Please seal the fan's outlet to the wall in front of it, inside the dust bin of a robot vacuum.

The outlet is a rectangular snout, 28 mm wide and 24 mm high outside, with a 24 × 20 mm opening. The wall has an opening of the same width. It leans slightly, so the gap between snout and wall runs from 2.0 mm at the bottom to 2.3 mm at the top. A seam between the bin's halves crosses the wall 1 mm below the snout's upper edge, and the wall's opening reaches up to it. The upper half, with its part of the wall, is lowered on after the fan.

The fan stands on soft mounts and must not be pushed aside or coupled to the wall. It is lowered in from above with the seal already on it. Pressure is up to 2.5 kPa, with clean, warm air. 50,000 a year.

The seal has to fill an uneven gap with hardly any force, so I use soft foam, cut from sheet on a steel-rule die.

It is 3 mm thick. In the 2.0 to 2.3 mm gap it is squeezed by about a quarter to a third, so it seals along the whole leaning face. At some 4 kPa over the 192 mm² of the snout's edge, the push is near 1 N, too little to shift the fan on its mounts.

The opening is 24 × 20 mm, the same as the snout's, so no foam hangs in the air stream. Outside it measures 32 × 28 mm, 2 mm more than the snout all round. The band is then 4 mm wide, which is stiff enough to handle and stick on, and it still covers the edge if it is placed a little off. At the top the snout presses the foam against only 1 mm of wall above the bin's seam; the extra height touches 0.9 mm more, up to where the bevel leaves the wall, but with nothing behind it. If the seal is stuck on 0.5 mm too low, it is still 2.6 mm thick at the snout's upper edge, more than the gap.

Square edges may not survive assembly. As the fan is lowered in, 0.7 mm of such foam stands in the way of the wall's top beside the opening, where the gap is 2.3 mm, and then 0.9 mm in the way of the opening's lower edge, where the gap is 2.1 mm. When the bin's upper half comes down, its wall meets 0.7 mm of foam again. It can be rolled down or pinched in the seam, and then it leaks. So the face toward the wall has a bevel along its upper and lower edges, 1.5 mm deep over the outer 2 mm, made in a second cut with a slanted blade. The edges are 1.5 mm thick and enter the gap with 0.5 mm to spare even where it is narrowest, and the foam in front of the snout's edge keeps its full 3 mm.

The part in CadQuery (millimetres):

```python
"""Fan gasket."""

import cadquery as cq

SNOUT_W = 28
SNOUT_H = 24
BEVEL_WIDTH, BEVEL_DEPTH = 2, 1.5

thickness = 3

opening = (
    cq.Workplane("XY")
    .rect(SNOUT_W - 4, SNOUT_H - 4)
    .extrude(thickness)
    .edges("|Z")
    .fillet(1)
)
part = (
    cq.Workplane("XY")
    .rect(SNOUT_W + 4, SNOUT_H + 4)
    .extrude(thickness)
    .edges("|Z")
    .fillet(1)
    .cut(opening)
)

# Bevels along the upper and lower edges (y) of the face toward the wall lead the foam into the gap
edge = SNOUT_H / 2 + 2
for side in (-1, 1):
    bevel = (
        cq.Workplane("YZ")
        .polyline([
            (side * (edge - BEVEL_WIDTH), thickness),
            (side * (edge + BEVEL_WIDTH), thickness - 2 * BEVEL_DEPTH),
            (side * (edge + BEVEL_WIDTH), thickness),
        ])
        .close()
        .extrude(SNOUT_W, both=True)
    )
    part = part.cut(bevel)

result = part
```
